A drone's landing leg swings in for transport. This part joins it to the hub. Datum: the leg's pivot; x outboard, z up.
- A flat hub plate lies at z 13, with M3 threads for screws from below at x −15 and 12, y ±21. Two screw heads, 5.7 mm across and 1.65 high, stand out under it at x −5, y ±13, and must stay within reach of a key.
- The leg's tongue is 11.9 mm wide and turns on a 5 mm shoulder screw, 20 mm long, with a head 9 mm across and 4 mm high. In flight the leg splays 26.5° outboard; stowed, 1.5°. Its outboard side is a flat 12 mm from its centreline, and its heel stops at z 9 when stowed.
- A 4.94 mm cross bar in the leg, 20 mm below the pivot, springs upward and can be pulled 6 mm down. It must lock both positions.
- A hard landing puts 105 N upward on the foot, 350 mm down the leg and up to 204 mm fore or aft.
- 600 a year, outdoors.

Hinge faces, catch notches and a flange meet in one small part, so it is milled from 6061-T6 and anodised.

Two 4 mm cheeks stand 12 mm apart, which leaves the tongue 0.1 mm. They hang from a 4 mm flange, 50 mm wide. Its screws are 42 mm apart, so a load at one end of the foot pulls 105 × 204 / 42 = 510 N, shared by two. Counterbores of 6.5 mm clear the two heads, and a smaller hole lets the key through. The pivot screw's head stands in the straight path of a 2 mm key by 4.5 + 1 − 5 = 0.5 mm, so with the leg in its flight position use a ball-ended key, leaned 5° inboard, or take the pivot screw out first.

A landing drives the leg outboard. A second shoulder screw through the cheeks, 30 mm down the leg, takes that: 105 × 156 / 30 = 546 N, or 14 MPa on the holes' walls. Stowed, the heel stops against the flange's underside.

The cheeks' lower edges have two notches with a tooth between them. The bar's top sits 17.5 mm below the pivot and the tooth reaches 22.8, so 5.3 of the 6 mm of pull clears it. Two holes lighten each cheek.

The model, in CadQuery:

```python
"""Leg bracket."""

from math import cos, radians, sin
import cadquery as cq

SPLAY = 26.5  # the legs' angle from plumb
LEG_FOLD = 25
LEG_R, LEG_DOWN = 103, 13  # a leg's pivot: from the hub's centre, under the bottom plate
M3_CLEAR = 3.4
PIN_D = 5
JOINT_SCREW_R, JOINT_SCREW_Y = (98, 130), 13
CATCH_SLOT = 5
CATCH_PLAY = 0.06
CHEEK_IN, CHEEK_OUT = [(-20, 13), (-20, 5, 2)], [(31.5, -25.5, 4.5), (25.5, 9, 2), (22.5, 13)]  # a cheek's corners, inboard and outboard
CHEEK_DOWN, CHEEK_CORNER = 36, 3  # its lowest corner, along the leg
BRACKET_W = 20
BRACKET_IN = 12
FLANGE_T, FLANGE_W, FLANGE_END, FLANGE_CORNER = 4, 50, 17, 4  # under the bottom plate
BRACKET_SCREW_R, BRACKET_SCREW_Y = (88, 115), 21  # driven from below, so that a leg comes off with the hub shut
HEAD_ROOM_D, HEAD_ROOM_DEEP = 6.5, 2  # for the joint's screw heads, with a hole for their key
PIERCINGS = [(20.5, 0.5, 5), (21.5, -7, 3.5)]  # x, z, diameter
STOP_DOWN, STOP_OUT = 30, 14.5  # the stop screw, which bears a landing: along the leg, outboard of it
LEG_CATCH_DOWN, TOOTH_DOWN, TOOTH_EDGE, NOTCH_W, NOTCH_R = 20, 22.8, 0.5, 5.1, 2.1
BAR_D = CATCH_SLOT - CATCH_PLAY
WEB_Z = LEG_DOWN - FLANGE_T
STOWED = SPLAY - LEG_FOLD


def turned(x, y, angle):
    """The point (x, y) turned about the origin."""
    a = radians(angle)
    return (x * cos(a) - y * sin(a), x * sin(a) + y * cos(a))


def outline(corners):
    """A face through corners (x, y) or (x, y, radius), counterclockwise."""
    points = [c[:2] for c in corners]
    face = cq.Sketch().polygon(points + points[:1])
    for x, y, *radius in corners:
        if any(radius):
            face = face.vertices(cq.selectors.NearestToPointSelector((x, y, 0))).fillet(radius[0]).reset()
    return face


JOINT_HOLES = [(r, side * JOINT_SCREW_Y) for r in JOINT_SCREW_R for side in (1, -1)]
BRACKET_HOLES = [(r, side * BRACKET_SCREW_Y) for r in BRACKET_SCREW_R for side in (1, -1)]
FLANGE_HOLES = [(x - LEG_R, y) for x, y in BRACKET_HOLES]
HEAD_ROOMS = [(x - LEG_R, y) for x, y in JOINT_HOLES[:2]]
STOP_AT = turned(STOP_OUT, -STOP_DOWN, SPLAY)


def flange_outline():
    back, half = CHEEK_IN[0][0], FLANGE_W / 2
    return outline([(back, -half, FLANGE_CORNER), (FLANGE_END, -half, FLANGE_CORNER), (FLANGE_END, half, FLANGE_CORNER), (back, half, FLANGE_CORNER)])


def cheek_outline():
    """A cheek, with the catch's notches in its lower edge; the stowed one is open inboard, where the root's heel is the stop."""
    half, floor = NOTCH_W / 2, LEG_CATCH_DOWN - BAR_D / 2
    stowed = [(-half - 1, floor, CHEEK_CORNER), (half, floor, NOTCH_R), (half, TOOTH_DOWN, TOOTH_EDGE)]
    flight = [(-half, TOOTH_DOWN, TOOTH_EDGE), (-half, floor, NOTCH_R), (half, floor, NOTCH_R), (half, CHEEK_DOWN, CHEEK_CORNER)]
    edge = [(*turned(x, -down, angle), r) for angle, notch in ((STOWED, stowed), (SPLAY, flight)) for x, down, r in notch]
    return outline(CHEEK_IN + edge + CHEEK_OUT)


cheek, flange = cheek_outline(), flange_outline()
bracket = cq.Workplane("XZ").placeSketch(cheek).extrude(BRACKET_W / 2, both=True)
for x, z, d in [(0, 0, PIN_D), (*STOP_AT, PIN_D), *PIERCINGS]:
    bracket = bracket.cut(cq.Workplane("XZ").moveTo(x, z).circle(d / 2).extrude(BRACKET_W, both=True))

bracket = (
    bracket
    .union(cq.Workplane("XY").workplane(offset=WEB_Z).placeSketch(flange).extrude(FLANGE_T))
    .cut(
        cq.Workplane("XY")
        .box(2 * FLANGE_W, BRACKET_IN, FLANGE_W, centered=(True, True, False))
        .translate((0, 0, WEB_Z - FLANGE_W))
    )
    .copyWorkplane(cq.Workplane("XY", origin=(0, 0, LEG_DOWN)))
    .pushPoints(FLANGE_HOLES)
    .hole(M3_CLEAR, FLANGE_T)
    .pushPoints(HEAD_ROOMS)
    .cboreHole(M3_CLEAR, HEAD_ROOM_D, HEAD_ROOM_DEEP, FLANGE_T)
)

result = bracket
```
